This part sits on the cloth at the wrist of a data glove. It carries a position receiver and houses a small circuit board beneath it.

Datum: the cloth under the receiver's centre, x across, y toward the fingers. The receiver rests 6 mm above the cloth. A cable tie, 2.5 x 1 mm, wraps receiver and part together at y = 0; its two legs stand 19.3 mm apart inside. The board is 16.4 x 18 x 0.8 mm, with soldered wire ends up to 1 mm long below it. Thirty wires of 0.6 mm come in from the +x side, around y = 5.5. A 5 mm lead starts behind the part at x = 2.25, and its cores come in there, 4.9 mm up.

That lead has a 0.8 mm strain cord, which must end in a knot at this part and hold 20 N. A plate, 2.4 mm high under the lead, butts against the rear face at y = -10.5. Keep the receiver's magnetic field undisturbed. Ten a year.

The receiver's field calls for a plastic, and ten pocketed parts a year call for printing: PETG.

At 19.2 mm wide the tray just fits between the tie's legs; it is 21 mm long and 6 mm high. The board drops into a pocket with 0.2 mm of play all round and rests on a ledge 3 mm up. A smaller pocket below, 1 mm deep, clears the soldered ends. Walls of 1.2 to 1.3 mm remain and carry the receiver.

An opening 7.4 mm long in the side wall admits the thirty wires, and one 6 mm wide at the rear lets the lead's cores in. The tie runs in a groove 1.1 mm deep under the floor, which leaves 0.9 mm above it.

The cord comes in over the plate and slants down through the rear wall's foot in a 1.2 mm hole, at 45 degrees. Its knot lies under the board, in a recess 2.8 mm square. In 0.8 mm cord the knot is about 2.4 mm thick. A countersink in the underside would be only 1.2 mm deep, with the plate across its rear: the knot would stand 1 mm or more out of it and hold the tray off the cloth. The recess gives it 2.6 mm, from a floor of 0.4 mm up to the board.

The hole leaves the rear face 2.65 mm up, clear of the 2.4 mm plate, and enters the recess 0.95 mm below the board. So the foot takes the pull, not the plate or the board. The cord is threaded and knotted before the board goes in. The board's designer is asked to keep soldered ends out of the 3.2 mm next to the board's rear edge, which lie over the knot. Whether the knot holds 20 N there is to be tested.

CAD program (FreeCAD, mm):

```python
"""Junction tray. Carries the tracker over the junction board"""

import FreeCAD as App
import Part
from FreeCAD import Vector

SEAT_W = 19.2
SEAT_H = 6
SEAT_FRONT = 10.5
SEAT_FLOOR, SEAT_LEDGE = 2, 3
JUNCTION_W = 16.4
JUNCTION_L = 18
TIE_W = 2.5
TIE_T = 1
TRACKER_LEAD_D, GLOVE_LEAD_D = 4, 5
CORD_Y = -10
CORD_HOLE = 1.2
CORD_KNOT, CORD_KNOT_FLOOR = 2.8, 0.4  # the sides of the knot's recess, and what is left under it
LEAD_X = (TRACKER_LEAD_D + GLOVE_LEAD_D) / 4


def block(width, length, height, x=0, y=0, z=0):
    """A box centred on x and y, standing on z"""
    return Part.makeBox(width, length, height, Vector(x - width / 2, y - length / 2, z))


def uprights(shape):
    """The vertical edges of a box"""
    return [e for e in shape.Edges if e.BoundBox.ZLength > 1]


tray = block(SEAT_W, 2 * SEAT_FRONT, SEAT_H)
tray = tray.makeFillet(2, uprights(tray))

board = block(JUNCTION_W + 0.4, JUNCTION_L + 0.4, SEAT_H, z=SEAT_LEDGE)
# the corner at +x +y stays square, as it opens into the wires' gap
board = board.makeFillet(0.8, [e for e in uprights(board) if e.CenterOfMass.x < 0 or e.CenterOfMass.y < 0])
tray = tray.cut(board)
tray = tray.cut(block(4, 7.4, SEAT_H, SEAT_W / 2, 5.5, SEAT_LEDGE))  # the sensors' wires come in
tray = tray.cut(block(GLOVE_LEAD_D + 1, 4, SEAT_H, LEAD_X, -SEAT_FRONT, SEAT_LEDGE))  # the lead goes out

room = block(JUNCTION_W - 0.8, JUNCTION_L - 1.6, SEAT_H, z=SEAT_FLOOR)  # room for the soldered ends
tray = tray.cut(room.makeFillet(0.8, uprights(room)))

tray = tray.cut(block(SEAT_W, TIE_W + 0.5, TIE_T + 0.1))  # the tie passes underneath

# the strain cord's knot lies under the board
knot = Part.makeBox(CORD_KNOT, CORD_KNOT, SEAT_FLOOR,
                    Vector(LEAD_X - CORD_KNOT / 2, 0.8 - JUNCTION_L / 2, CORD_KNOT_FLOOR))
tray = tray.cut(knot)

# the cord slants down to it through the foot
cord = Part.makeCylinder(CORD_HOLE / 2, 6, Vector(0, 0, -3))
cord.Placement = App.Placement(Vector(LEAD_X, CORD_Y, SEAT_LEDGE), App.Rotation(Vector(1, 0, 0), 45))
tray = tray.cut(cord)

result = tray.removeSplitter()
Part.show(result)
```
